The fixed core of a flooded boat thruster: it carries motor and shaft in the middle of a duct, and houses the cable's splices. 600 a year, two per boat.

Datum: the duct's front edge; aft is positive.
- Duct seat: 85 mm bore, 3 to 12, behind a mouth of 3 mm radius, with four M3 screws from outside at 6, every 90 degrees.
- Stator: 16 mm bore, 30 long, from 19 to 49, glued on. Three leads come forward.
- Two pressed bushes, 8 mm outside with 12 mm flanges, bearing on faces at -22 and 51.
- Turning propeller hub: 44.3 mm bore, starts at 12.8. Line must not get in.
- Nose fairing: 48 mm across, on a 45.2 mm spigot 2 long, and two M3 at radius 18.5.
- Cable: 10 mm, leaves sideways at -12. Splices are potted; shaft and bushes must stay changeable.
- 94 N thrust, 1.6 N m. Silt and weed.

Both bushes and the stator must share one axis with the duct, so one piece carries all of them, turned from 6061-T6 in two set-ups.

The front is a 48 mm pod with an open recess 28 mm deep for the splices. A tube with 2 mm of wall runs through it to the front bush, so resin poured round it never reaches the shaft. An 8 mm hole brings the leads forward. Aft, a 15.96 mm tube takes the stator. A low lip reaches 1.2 mm under the propeller's hub to keep line out. It is 43.8 mm across in a 44.3 mm bore, which leaves a gap of 0.25 mm. A lip 43 mm across would leave 0.65 mm, and fishing line of 0.3 mm slips through that.

Four milled arms, 7 mm wide and 12 mm long, reach the duct. The load hardly matters: 94 / 4 = 24 N of thrust at 18.5 mm gives under 3 MPa at an arm's root, and the torque adds about 2. The width leaves 2 mm beside each M3 thread. Their leading edges are bevelled to shed weed.

Tumbling removes burrs, and anodising protects the base under water.

CAD program (OpenSCAD, mm):

```openscad
// Motor base. Its tube runs on through the potting, so that shaft and bushes stay free to be changed.

$fn = 192;
eps = 0.01;

MOTOR_CABLE_D = 10;
DUCT_R = 49;
SEAT_R = 42.5;
ARM_L = 12;
ARM_ANGLES = [0, 90, 180, 270];
POD_R = 24;
ARM_W = 7;
ARM_ROOT_R = 4.5;
ARM_TIP_R = SEAT_R - 0.03;
ARM_TAP = 7;
ARM_BEVEL = 2;
BASE_FACE = -22;
LIP_R = 21.9;  // the lip's gap in the propeller's hub, 0.25, is too narrow for 0.3 fishing line
TUBE_R = 7.98;
TUBE_END = 51;
RECESS_R = 21.5;  // the splices are potted in this recess; the nose cone slips over its rim
RECESS_L = 28;
LUG_R = 3.5;
PILOT_R = 22.6;
PILOT_L = 2;
BUSH_R = 4;
BUSH_FLANGE_R = 6;
STATOR_Z = 19;
BASE_FORE = [[PILOT_R - 0.3, BASE_FACE], [PILOT_R, BASE_FACE + 0.3], [PILOT_R, BASE_FACE + PILOT_L], [POD_R, BASE_FACE + PILOT_L], [POD_R, ARM_L]];
BASE_AFT = [[LIP_R, ARM_L], [LIP_R, ARM_L + 2], [9.5, ARM_L + 2], [9.5, STATOR_Z], [TUBE_R, STATOR_Z], [TUBE_R, TUBE_END - 0.4], [TUBE_R - 0.4, TUBE_END]];
BASE_BORE = [[BUSH_R + 0.3, TUBE_END], [BUSH_R, TUBE_END - 0.3], [BUSH_R, BASE_FACE + 0.3], [BUSH_R + 0.3, BASE_FACE]];
NOSE_SCREW_R = 18.5;
NOSE_TAP = 7.5;
LEAD_HOLE = 8;
LEAD_HOLE_AT = [0, -14.5];
CABLE_HOLE = MOTOR_CABLE_D + 0.2;
CABLE_EXIT = [90, -12];
JACKET_IN = 9;

NOSE_SCREWS = [[NOSE_SCREW_R, 0], [-NOSE_SCREW_R, 0]];
BEVEL_START = POD_R + 4.5;  // the bevels of the arms run out ahead of the hub
BEVEL_OFFSET = 1;

// A frame on a cylinder, with z outward.
module radial(angle, radius, z) {
    rotate([0, 0, angle]) translate([radius, 0, z]) rotate([0, 90, 0]) children();
}

// A hole down from the origin.
module hole(r, depth) {
    translate([0, 0, -depth]) cylinder(h = depth + eps, r = r);
}

// The four arms, seen along the shaft, with fillets that run into the hub.
module arm_plan() {
    root_y = ARM_W / 2 + ARM_ROOT_R;
    root_x = sqrt(pow(POD_R + ARM_ROOT_R, 2) - pow(root_y, 2));
    intersection() {
        difference() {
            circle(ARM_TIP_R);
            circle(POD_R / 2);
        }
        for (angle = ARM_ANGLES) rotate(angle)
            difference() {
                polygon([
                    [0, 0], [root_x, -root_y], [root_x, -ARM_W / 2], [DUCT_R, -ARM_W / 2],
                    [DUCT_R, ARM_W / 2], [root_x, ARM_W / 2], [root_x, root_y]
                ]);
                for (side = [-1, 1]) translate([root_x, side * root_y]) circle(ARM_ROOT_R);
            }
    }
}

// The ring of room round the bearing tube, with a lug for each of the nose cone's screws.
module recess_plan() {
    difference() {
        offset(r = ARM_ROOT_R) offset(delta = -ARM_ROOT_R)
            difference() {
                circle(RECESS_R);
                for (at = NOSE_SCREWS) translate(at) circle(LUG_R);
            }
        circle(BUSH_FLANGE_R);
    }
}

// The groove of a 90 degree cutter along x, from its start outward.
module arm_bevel() {
    depth = ARM_BEVEL + BEVEL_OFFSET;
    hull()
        for (x = [0, DUCT_R - BEVEL_START])
            translate([x, 0, -eps]) cylinder(h = depth + eps, r1 = depth + eps, r2 = 0);
}

difference() {
    union() {
        rotate_extrude() polygon(concat(BASE_FORE, BASE_AFT, BASE_BORE));
        linear_extrude(ARM_L) arm_plan();
    }

    // leading edges
    for (angle = ARM_ANGLES, side = [-1, 1])
        rotate(angle) translate([BEVEL_START, side * (ARM_W / 2 + BEVEL_OFFSET), 0]) arm_bevel();

    translate([0, 0, BASE_FACE - eps]) linear_extrude(RECESS_L + eps) recess_plan();

    for (angle = ARM_ANGLES) radial(angle, ARM_TIP_R, ARM_L / 2) hole(1.5, ARM_TAP);

    for (at = NOSE_SCREWS)
        translate([at[0], at[1], BASE_FACE - eps]) cylinder(h = NOSE_TAP + eps, r = 1.5);

    // for the three phase leads
    translate([LEAD_HOLE_AT[0], LEAD_HOLE_AT[1], BASE_FACE - eps])
        cylinder(h = TUBE_END - BASE_FACE, d = LEAD_HOLE);

    radial(CABLE_EXIT[0], POD_R, CABLE_EXIT[1]) hole(CABLE_HOLE / 2, JACKET_IN);
}
```
